This part joins two crossed slides in a mask aligner's stage: it travels in y on a riser and carries the stage floor in x. Datum: middle of its underside.

- Below: two rails, 8 x 8.3 x 100 mm, seats at height 7, backs at x ±69, middle at y -5. The riser's shoulder between them, 102 x 146, reaches height 7 and must stop travel at ±10.
- Above: two like rails along x, seats at height 16, backs at y ±69. The floor passes at height 24; its 6 mm pin reaches down to 11 and must stop travel at ±15.
- Rail holes: 25 apart, 3.5 from the backs; M4 threads below, M3 screws above.
- One rail of each pair is pressed inwards for preload.
- An M4 clamp screw enters from -x at y 58, height 4.
- Detents: ball from below at (0, 40); M4 plunger pointing up at (55, 80).
- A lock presses down with 200 N at y -79, x -81 to -51.
- 40 a year.

Two slides at right angles have to fit into little height, so one plate, 172 x 180 x 23 mm, holds a bed on each face. It is milled from 6061 and anodised. Each pair of rail seats is cut together with its face.

Both beds are 7 mm deep at the rails and 8 mm between them, which keeps 1 mm clear of the parts that pass there. A web of 7 mm remains in the middle. On the +x and +y sides the beds are 0.3 mm wider than the rails. Four M3 set screws through each of these walls press the rail onto its rollers.

The stops are cut into the plate. The lower pocket is 166 mm long and meets the 146 mm shoulder after 10 mm; a slot of 36 x 12 mm gives the 6 mm pin (36 - 6) / 2 = 15 mm each way.

The lock's 200 N lands on the rim, which is at least 15 mm thick there. The clamp screw has its thread in the 17 mm side wall.

The part in build123d (millimetres):

```python
"""Saddle."""

from build123d import *

UP = (0, 0, 1)
FRONT = (-1, 0, 0)
REAR = (1, 0, 0)
FAR = (0, 1, 0)
CUT = Mode.SUBTRACT
PITCH = {2: 0.4, 3: 0.5, 4: 0.7, 5: 0.8, 6: 1, 8: 1.25, 10: 1.5, 12: 1.75}
CLEARANCE = {3: 3.4, 4: 4.5, 5: 5.5, 6: 6.6, 8: 9}
COUNTERBORE = {3: 6.5, 4: 8, 5: 9.5, 6: 11, 8: 15}


def at(point, way=UP, across=None):
    """A place whose z points along way, and whose x along across."""
    return Location(Plane(point, x_dir=across, z_dir=way))


def both(size, middle=0):
    return middle - size, middle + size


def grid(xs, ys, zs, way=UP):
    xs, ys, zs = (v if isinstance(v, (tuple, list)) else (v,) for v in (xs, ys, zs))
    return [at((x, y, z), way) for x in xs for y in ys for z in zs]


def spots(points, z, way=UP):
    return [at((x, y, z), way) for x, y in points]


BASE_Z = 36
BASE_H = 36
PAD_HALF = 75
DECK_T = 3
DECK_Z = BASE_Z + BASE_H + DECK_T
SCAN_X = 15
SCAN_Y = 10
WAY_H = 8
WAY_HALF = 9
WAY_HOLE = 5.5
WAY_SCREWS = (-37.5, -12.5, 12.5, 37.5)
WAY_GRIP = 3.8
SCAN_WAY_Y = -5  # the lowest ways lie off centre, and leave their shoulder to the Y clamp
SCAN_WAY_SCREWS = [SCAN_WAY_Y + y for y in WAY_SCREWS]
PRELOAD_L, PRELOAD_GAP = 8, 0.3
SCAN_TRACK, FINE_TRACK = 60, 30  # roller lines from the middle
RISER_H = 34
RISER_LAND = 3
SADDLE_Z, SADDLE_L, SADDLE_H = 113, 172, 23
SCAN_LOCK = (58, 4)  # y and height of the Y clamp
PLUNGER_L = 9
DIMPLE = 1
Y_DETENT, X_DETENT = (0, 40), (55, 80)  # they click in where the mask lies in the middle of the beam
STAGE_W = 180
FLOOR_Z = 137
X_SLIDE_Y = (-65, 54)
SLIDE_L = 104
PRELOAD_HOLES = [
    (grid(SADDLE_L / 2, SCAN_WAY_SCREWS, WAY_H / 2 - 1, REAR), SADDLE_L / 2 - SCAN_TRACK - WAY_HALF),
    (grid(WAY_SCREWS, STAGE_W / 2, FLOOR_Z - WAY_H / 2 - SADDLE_Z, FAR), STAGE_W / 2 - SCAN_TRACK - WAY_HALF),
    (grid(WAY_SCREWS, X_SLIDE_Y[1], WAY_H / 2, FAR), X_SLIDE_Y[1] - FINE_TRACK - WAY_HALF),
    (grid(SLIDE_L / 2, WAY_SCREWS, WAY_H / 2 - 1, REAR), SLIDE_L / 2 - FINE_TRACK - WAY_HALF),
]


def block(x, y, z, radius=0, mode=Mode.ADD, plane=Plane.XY):
    """A pad or pocket between the given limits, its upright corners rounded."""
    with BuildSketch(plane.offset(z[0])) as outline:
        with Locations(((x[0] + x[1]) / 2, (y[0] + y[1]) / 2)):
            if radius:
                RectangleRounded(x[1] - x[0], y[1] - y[0], radius)
            else:
                Rectangle(x[1] - x[0], y[1] - y[0])
    extrude(outline.sketch, z[1] - z[0], dir=plane.z_dir, mode=mode)


def drill(places, d, depth, mode=CUT):
    with Locations(*places):
        Cylinder(d / 2, depth, align=(Align.CENTER, Align.CENTER, Align.MAX), mode=mode)


def tap(places, size, depth):
    """Blind threads, with the tap drill three pitches deeper."""
    drill(places, size, depth)
    drill(places, round(size - PITCH[size], 1), depth + 3 * PITCH[size])


def counterbore(places, size, depth, sunk):
    drill(places, CLEARANCE[size], depth)
    drill(places, COUNTERBORE[size], sunk)


def dimples(points, z, depth):
    """90 degree seats for detent balls, in a face that looks down."""
    with Locations(*spots(points, z + depth / 2)):
        Cone(depth, 0, depth, mode=CUT)


def preload_holes(level):
    """Threads of the set screws that press one rail of that pair of ways onto its rollers."""
    places, wall = PRELOAD_HOLES[level]
    drill(places, 3, wall)
    drill(places, CLEARANCE[3], wall - PRELOAD_L)


def way_bed(track):
    """Across a pair of ways, with room behind the preloaded rail."""
    return -track - WAY_HALF, track + WAY_HALF + PRELOAD_GAP


ceiling, bed = DECK_Z + RISER_H + RISER_LAND + WAY_H - SADDLE_Z, FLOOR_Z - WAY_H - SADDLE_Z
run = both(PAD_HALF - 2 + SCAN_Y)
with BuildPart() as saddle:
    block(both(SADDLE_L / 2), both(STAGE_W / 2), (0, SADDLE_H), 2)
    # Beds of the Y ways below and the X ways above
    block(way_bed(SCAN_TRACK), run, (0, ceiling), 5.5, CUT)
    block(both(SCAN_TRACK), run, (0, ceiling + 1), 5.5, CUT)
    block(both(76), way_bed(SCAN_TRACK), (bed, SADDLE_H), 5.5, CUT)
    block(both(76), both(SCAN_TRACK), (bed - 1, SADDLE_H), 5.5, CUT)
    counterbore(grid(both(SCAN_TRACK + WAY_HOLE), SCAN_WAY_SCREWS, bed), 4, bed, bed - ceiling - WAY_GRIP)
    preload_holes(0)
    preload_holes(1)
    drill(grid(WAY_SCREWS, both(SCAN_TRACK + WAY_HOLE), bed), 3, bed)
    block(both(SCAN_X + 3), both(6), (0, bed), 3.5, CUT)
    drill([at((-SADDLE_L / 2, *SCAN_LOCK), FRONT)], 4, 18)
    dimples([Y_DETENT], ceiling + 1, DIMPLE)
    tap(spots([X_DETENT], SADDLE_H), 4, PLUNGER_L + 1)

result = saddle.part
```
